At the foot of a wafer robot's lift, a ball screw meets its motor, and one piece must hold both in line on the end of a 60 mm wide channel. From the channel's end face (x 0) and the screw's axis, in mm: the channel has M3 threads at y ±26, z -14 and 9, on which the piece must shift 0.2 each way; two 708 thrust bearings, 22 across and 14 wide together, start at x 3, under a cap with M2.5 threads on a 20 square; a coupling 20 across fills x 25 to 58, its clamp screws reached from +z; the motor's face is at x 62, with a 36 pilot and four M4 on a 50 square. It also carries two M3 buffers at y ±6, z 17, a cover at z 23 (M3 at x 8, y ±12), a valve bracket (M4 at y -30, x 11, z -7 and 2) and a cable tie anchor (M3 at y -30, x 41, z -8), clears a plate at z -19 that ends at x 2, and bears 930 N and 0.83 Nm; 60 a year.

Alignment decides this part. Bearing seat, cap face and motor pilot are cut in one set-up, standing on the joint face, so a milled 6061 block in one piece beats a bearing block and motor plate screwed together.

A 16 mm block holds the bearings against a 3 mm lip with an 18 mm bore. A 7 mm plate holds the motor. Between them runs a trough with 10 mm walls and a 3.5 mm floor, open on top so that a key reaches the coupling's clamp screws.

The four joint screws have their heads on the bearing block, at x 16. Holes of 6 mm, sunk from the motor's side, let screws and key reach them before the motor is fitted. Their 3.4 mm clearance holes give the 0.2 mm of float, and the underside stands 0.5 mm over the plate, so 0.3 mm remains at the low end of that float.

The part in build123d (millimetres):

```python
"""Motor housing. The thrust bearings' block and the motor's plate, joined by a trough under the coupling.

It floats 0.2 each way on its screws, which are tightened with the lift's carriage run up to it: so the ball screw lines up with the carriage's guide."""

import math
from build123d import *

PITCH = {2.5: 0.45, 3: 0.5, 4: 0.7, 5: 0.8, 6: 1.0}
CLEARANCE = {2.5: 2.9, 3: 3.4, 4: 4.5, 5: 5.5, 6: 6.6}
COUNTERBORE = {2.5: 5, 3: 6, 4: 8, 5: 9.5, 6: 11}
THRUST_BEARING = (8, 22, 7)
LEAD_IN = 0.3
BASE_T = 12
AXIS_Z = 31
BODY_W = 60
BODY_BOTTOM = BASE_T - AXIS_Z
BODY_FLOOR = -15
END_SCREWS = [(y, z) for y in (-26, 26) for z in (-14, 9)]
COVER_Z = 23
END_BLOCK_T = 10
HOUSING_L, HOUSING_BLOCK, HOUSING_PLATE = 62, 16, 7
HOUSING_BOTTOM = BODY_BOTTOM + 0.5  # 0.3 clear of the mounting plate at the low end of its float
TROUGH_W, TROUGH_TOP, CUTTER_R = 40, -5, 6.5
TROUGH_LAND = 1.5  # between the trough's end and the floor of the motor's pilot
TROUGH_END = HOUSING_L - HOUSING_PLATE - TROUGH_LAND
THRUST_X = 3
THRUST_LIP_D = 18
CAP_SIDE = 29
CAP_CORNER = 8
CAP_PLAY = 0.3
CAP_SEAT_DEPTH = 0.5
CAP_X = HOUSING_BLOCK - CAP_SEAT_DEPTH
CAP_THREAD, CAP_SCREW_SINK = 2.5, 2.7  # at 0.6 Nm the cap is down and nips the rings with 3 to 4 kN, against a peak thrust of 0.93
CAP_SCREWS = [(y, z) for y in (-10, 10) for z in (-10, 10)]
END_COVER_SCREWS, HOUSING_COVER_SCREWS = ([(x, y) for y in (-12, 12)] for x in (-END_BLOCK_T / 2, HOUSING_BLOCK / 2))
BUFFER_Z = 17
BUFFER_THREAD = 3
BUFFER_STUD = 6
BUFFER_SPOTS = [(y, BUFFER_Z) for y in (-6, 6)]  # a pair gives 2.8 under the peak thrust; metal would meet after 5.3
MOTOR_SIDE = 60
MOTOR_CORNER = 5
MOTOR_PILOT = 36
MOTOR_PITCH = 50
MOTOR_SCREWS = [(y * MOTOR_PITCH / 2, z * MOTOR_PITCH / 2) for y in (-1, 1) for z in (-1, 1)]
SHELF_SCREWS = [(11, z) for z in (-7, 2)]
HOUSING_ANCHOR = [(41, -8)]
DOWN = (Align.CENTER, Align.CENTER, Align.MAX)
CUT = Mode.SUBTRACT
CENTRE = [(0, 0)]


def on_x(x, spots=CENTRE, way=1):
    """Places at (y, z) on a face square to x; their z points out of that face."""
    return [Location(Plane((x, y, z), x_dir=(0, 1, 0), z_dir=(way, 0, 0))) for y, z in spots]


def on_y(y, spots=CENTRE, way=1):
    return [Location(Plane((x, y, z), x_dir=(1, 0, 0), z_dir=(0, way, 0))) for x, z in spots]


def on_z(z, spots=CENTRE, way=1):
    return [Location(Plane((x, y, z), x_dir=(1, 0, 0), z_dir=(0, 0, way))) for x, y in spots]


def about(width):
    return -width / 2, width / 2


def block(xs, ys, zs, mode=Mode.ADD):
    with Locations(Pos(sum(xs) / 2, sum(ys) / 2, sum(zs) / 2)):
        Box(*(abs(b - a) for a, b in (xs, ys, zs)), mode=mode)


def holes(places, d, depth):
    with Locations(*places):
        Cylinder(d / 2, depth, align=DOWN, mode=CUT)


def drilled(places, d, depth):
    """Blind holes that end in the point of a 118 degree drill."""
    holes(places, d, depth)
    with Locations(*(p * Pos(0, 0, -depth) for p in places)):
        Cone(0, d / 2, d / 2 / math.tan(math.radians(59)), align=DOWN, mode=CUT)


def tapped(places, m, depth):
    """Blind threads, drilled three pitches deeper."""
    drilled(places, m - PITCH[m], depth + 3 * PITCH[m])
    holes(places, m, depth)


def lead_ins(places, d):
    with Locations(*places):
        Cone(d / 2, d / 2 + LEAD_IN, LEAD_IN, align=DOWN, mode=CUT)


def seats(places, d, depth):
    """H7 bores for bearings and pilots."""
    holes(places, d, depth)
    lead_ins(places, d)


def counterbored(places, m, sink, depth):
    holes(places, CLEARANCE[m], depth)
    holes(places, COUNTERBORE[m], sink)


def trough_outline():
    with BuildSketch(Plane.XY.offset(BODY_FLOOR)) as outline:
        with Locations(((HOUSING_BLOCK + TROUGH_END) / 2, 0)):
            RectangleRounded(TROUGH_END - HOUSING_BLOCK, TROUGH_W, CUTTER_R)
    return outline.sketch


def cap_seat_outline():
    with BuildSketch(Plane.YZ.offset(CAP_X)) as outline:
        RectangleRounded(CAP_SIDE + 2 * CAP_PLAY, CAP_SIDE + 2 * CAP_PLAY, CAP_CORNER + CAP_PLAY)
    return outline.sketch


plate = HOUSING_L - HOUSING_PLATE
with BuildPart() as part:
    block((0, HOUSING_BLOCK), about(BODY_W), (HOUSING_BOTTOM, COVER_Z))
    block((HOUSING_BLOCK, plate), about(BODY_W), (HOUSING_BOTTOM, TROUGH_TOP))
    with BuildSketch(Plane.YZ.offset(plate)):
        RectangleRounded(MOTOR_SIDE, MOTOR_SIDE, MOTOR_CORNER)
    extrude(amount=HOUSING_PLATE)
    extrude(trough_outline(), TROUGH_TOP - BODY_FLOOR, mode=CUT)
    seats(on_x(HOUSING_L), MOTOR_PILOT, HOUSING_PLATE)
    holes(on_x(HOUSING_L, MOTOR_SCREWS), 4, HOUSING_PLATE)
    extrude(cap_seat_outline(), plate - CAP_X, mode=CUT)
    seats(on_x(CAP_X), THRUST_BEARING[1], CAP_X - THRUST_X)
    holes(on_x(HOUSING_BLOCK), THRUST_LIP_D, HOUSING_BLOCK)
    counterbored(on_x(0, CAP_SCREWS, -1), CAP_THREAD, CAP_SCREW_SINK, HOUSING_BLOCK)
    counterbored(on_x(HOUSING_L, END_SCREWS), 3, HOUSING_L - HOUSING_BLOCK, HOUSING_L)
    tapped(on_x(0, BUFFER_SPOTS, -1), BUFFER_THREAD, BUFFER_STUD + 1)
    tapped(on_z(COVER_Z, HOUSING_COVER_SCREWS), 3, 7)
    tapped(on_y(-BODY_W / 2, SHELF_SCREWS, -1), 4, 9)
    tapped(on_y(-BODY_W / 2, HOUSING_ANCHOR, -1), 3, 6)

result = part.part
```
